Each of the two motors in a small classroom robot has an encoder on its tail that must be kept from dust and fingers, which makes 4,000 covers a year, fitted without tools. Measured from the end face of the 33 mm motor can, along its axis, a 29 mm end bell stands out 0.8 mm, a round 30.4 mm circuit board lies from 2.5 to 3.7 mm, and a spinning 11 mm magnet with its shaft reaches 8.6 mm; the board's edge has a notch 1.3 mm wide and 1.3 mm deep. Opposite the notch, a socket 13.9 mm wide occupies 3.7 to 8.5 mm with its mouth 16.7 mm from the axis, and has to take its plug with the cover on, while the other motor's half of the car begins 14.4 mm from the can.

A cup that snaps onto the board needs no screws, and at 4,000 a year a small ABS mould pays. The cup is 33.8 mm across, so its rim seats on the can's end. At 13.5 mm long it stays 0.9 mm short of the other half, and its floor clears the shaft by 3.5 mm.

Two barbs catch 0.35 mm behind the board, with 0.15 mm of play. Each stands on an arm between two slits 10 mm deep. Bending a 1.3 mm arm by 0.35 mm over 7.65 mm strains it about 1.2%, which ABS takes for occasional fitting. An opening in the cup's end above each barb lets a mould pin form its back, so no slide is needed.

A 1 mm rib enters the board's notch and clocks the cover. The socket's window is open to the rim, so the cover passes over the socket. Its edges lean 3 degrees where the mould's halves shut, and still clear the socket by 0.3 mm.

The part in CadQuery (millimetres):

```python
"""Encoder cover."""

import math
import cadquery as cq

DRAFT, SHUT_OFF = 0.6, 3  # degrees: on moulded walls, and on windows' edges, where the mould's halves shut on each other
BELL_T = 0.8
BELL_L = 2.5
ENCODER_D = 30.4
CAP_D, CAP_L, CAP_WALL, CAP_WINDOW = 33.8, 13.5, 1.4, (15.4, 9.4)
CAP_BORE_R, BARB, BARB_PLAY, BARB_ARC, BARBS = ENCODER_D / 2 + 0.15, 0.5, 0.15, 16, 2  # they catch 0.35 behind the board
BARB_ARM, BARB_SLIT = (5.2, 10), 1  # each barb stands on an arm between two slits, above and below the motor
BARB_PIN = (4.6, 1.8)  # width and thickness of the opening behind each barb
CAP_KEY = (1, 1)


def section(points, arc=360):
    """Half a section through z, revolved."""
    return cq.Workplane("XZ").polyline(points).close().revolve(arc, (0, 0, 0), (0, 1, 0))


def lean(height, angle=DRAFT):
    return height * math.tan(math.radians(angle))


def drafted_block(origin, length, width, height, angle):
    """A block standing on the centre of its base, narrowing upwards, or widening if the angle is negative."""
    inset = 2 * lean(height, angle)
    return (
        cq.Workplane("XY", origin=origin)
        .rect(length, width)
        .workplane(offset=height)
        .rect(length - inset, width - inset)
        .loft(ruled=True)
    )


def cover_room():
    """The cup's hollow, with its key left standing."""
    width, height = CAP_KEY
    room = section([
        (0, 0),
        (CAP_BORE_R + lean(BELL_L), 0),
        (CAP_BORE_R - lean(CAP_L - CAP_WALL - BELL_L), CAP_L - CAP_WALL),
        (0, CAP_L - CAP_WALL),
    ]).edges(">Z").fillet(0.5)
    key = drafted_block((-CAP_BORE_R, 0, BELL_T + 0.4), 2 * height, width, CAP_L, -DRAFT)
    return room.cut(key)


def barb_arcs(points, arc):
    """A section swept over each barb's arc."""
    one = section(points, arc)
    return [one.rotate((0, 0, 0), (0, 0, 1), 360 * (k + 0.5) / BARBS - arc / 2) for k in range(BARBS)]


BARB_Z = BELL_L - BARB_PLAY


def barb_windows():
    """The mould's pins come down through these to form the barbs' backs."""
    width, thickness = BARB_PIN
    limit = section([
        (0, BARB_Z),
        (CAP_BORE_R + 0.05, BARB_Z),
        (CAP_BORE_R + 0.05 + lean(CAP_L), CAP_L),
        (0, CAP_L),
    ])
    pin = drafted_block((CAP_BORE_R, 0, BARB_Z), 2 * thickness, width, CAP_L - BARB_Z, -SHUT_OFF)
    return [
        pin.rotate((0, 0, 0), (0, 0, 1), 360 * (k + 0.5) / BARBS).intersect(limit)
        for k in range(BARBS)
    ]


def cover_slots():
    """The socket's window and the slits beside the barbs, all open to the rim."""
    inner, deep, mouth = CAP_BORE_R - 3, 7, BARB_SLIT + 2 * lean(BARB_ARM[1], SHUT_OFF)
    slots = [drafted_block((inner + deep / 2, 0, 0), deep, CAP_WINDOW[0], CAP_WINDOW[1], SHUT_OFF)]
    for x in (-1, 1):
        for y in (-1, 1):
            origin = (x * (BARB_ARM[0] + mouth) / 2, y * (CAP_BORE_R + 0.5), 0)
            slots.append(drafted_block(origin, mouth, 5, BARB_ARM[1], SHUT_OFF))
    return slots


cover = section([
    (0, 0),
    (CAP_D / 2, 0),
    (CAP_D / 2 - lean(CAP_L), CAP_L),
    (0, CAP_L),
]).edges(">Z").fillet(0.8)

for hollow in [cover_room(), *cover_slots(), *barb_windows()]:
    cover = cover.cut(hollow)

for barb in barb_arcs([(CAP_BORE_R + 0.2, 0), (CAP_BORE_R, 0.2), (CAP_BORE_R - BARB, BARB_Z - 0.4), (CAP_BORE_R - BARB, BARB_Z),
                       (CAP_BORE_R + 0.2, BARB_Z)], BARB_ARC):
    cover = cover.union(barb)

result = cover
```
